The video antenna of a small drone is a whip that gets knocked in every tumble. Its holder should give way and spring back. From the craft's centre, y forward, z up from the ground:

- It sits on an upright 3.5 mm post at y -33.6, between another holder that ends at z 8.6 and a roof plate at z 19.6.
- The whip has a 3.1 mm sleeve, of which 4 mm can be gripped, and a 0.8 mm cable that leaves forward.
- The whip leaves the holder at (-5, -35.5, 17.6), rises at 34 degrees and points 18 degrees to the left of straight back.
- A mirrored seat on the right lets the whip be fitted on either side.
- Battery leads pass at x ±10, z 10.
- The receiver antenna's 0.8 mm cable runs back past the post at x -3.6, z 12.8, under the whip's seat.
- Whip weight 0.4 g. No screws or glue.
- Yearly need: 3,000.

TPU bends with the whip and grips it unaided. Each tube has a 2.9 mm bore for the 3.1 mm sleeve and is 4.5 mm outside, which leaves a 0.8 mm wall and keeps its top just under the roof.

The sleeve on the post fills the height from 8.6 to 19.6, so it can't slide. Its bore is drafted half a degree and averages 3.3 mm. Even the wide end, at 3.4, is tight on the post. An 8 mm wide web ties both tubes to it.

Sloping bores would normally need side cores. I open a 2.5 mm wide window under each tube instead, so that the two mould halves meet inside the bore on faces sloped 3 degrees. The mould then pulls straight. The window is 0.4 mm narrower than the bore, so its edges catch the lower core by 0.2 mm a side, and the soft TPU springs over it. The tubes are cut off square in front and below.

The model, in OpenSCAD:

```openscad
// Antenna mount.

$fn = 96;
eps = 0.01;

PLATE_T = 1.5;
BUTTON_H = 1.1;
FLOOR_Z = BUTTON_H + PLATE_T;  // upper face of the bottom plate
CAGE_H = 17;
ROOF_Z = FLOOR_Z + CAGE_H;  // lower face of the top plate
POST_Y = -33.6;
POST_D = 3.5;
CUP_TOP = 8.6;
SLEEVE_D = 5.2;
POST_GRIP = 0.2;
MOUNT_DRAFT = 0.5;
TUBE_MOUTH = [5, -35.5, 17.6];
TUBE_RISE = 34;
TUBE_SPLAY = 18;
TUBE_OD = 4.5;
TUBE_L = 8;
TUBE_FRONT = -31.1;
TUBE_FOOT = 13.4;
TUBE_WINDOW_W = 2.5;
SHUT_OFF = 3;  // through a window under each tube the mould's halves meet in its bore
WEB_Y = -33.8;
WEB_Z = 16.4;
WEB_SIZE = [8, 1.8, 2.6];
WHIP_D = 3.1;
WHIP_GRIP = 0.2;

function polar(radius, degrees) = [radius * cos(degrees), radius * sin(degrees)];

// At the rear mouth of an antenna tube, x pointing back and z up.
module tube_mouth(side) {
    translate([side * TUBE_MOUTH[0], TUBE_MOUTH[1], TUBE_MOUTH[2]])
        rotate([0, 0, side * TUBE_SPLAY - 90])
            children();
}

// At the rear mouth of an antenna tube, z pointing out along the whip.
module tube_place(side) {
    tube_mouth(side)
        rotate([0, 90 - TUBE_RISE, 0])
            children();
}

module tube_bore(side) {
    tube_place(side)
        translate([0, 0, -TUBE_L])
            cylinder(d = WHIP_D - WHIP_GRIP, h = TUBE_L + eps);
}

// In the upright plane through a tube's axis.
module tube_window(side) {
    tube_mouth(side)
        rotate([90, 0, 0])
            linear_extrude(TUBE_WINDOW_W, center = true)
                polygon([[0, 0], polar(-TUBE_L, TUBE_RISE), polar(TUBE_L, SHUT_OFF - 90)]);
}

// Drafted for its core pin, and still tight at the wide end.
module post_bore() {
    r = (POST_D - POST_GRIP) / 2;
    h = ROOF_Z - CUP_TOP + 2 * eps;
    taper = h / 2 * tan(MOUNT_DRAFT);
    translate([0, POST_Y, CUP_TOP - eps])
        cylinder(r1 = r + taper, r2 = r - taper, h = h);
}

module tubes() {
    intersection() {
        for (side = [-1, 1])
            tube_place(side)
                translate([0, 0, -TUBE_L])
                    cylinder(d = TUBE_OD, h = TUBE_L);
        translate([-10, TUBE_FRONT - 10, TUBE_FOOT])
            cube([20, 10, 10]);
    }
}

difference() {
    union() {
        tubes();
        translate([0, POST_Y, CUP_TOP])
            cylinder(d = SLEEVE_D, h = ROOF_Z - CUP_TOP);
        // the web that ties the tubes to the sleeve
        translate([0, WEB_Y, WEB_Z])
            cube(WEB_SIZE, center = true);
    }
    post_bore();
    for (side = [-1, 1]) {
        tube_bore(side);
        tube_window(side);
    }
}
```
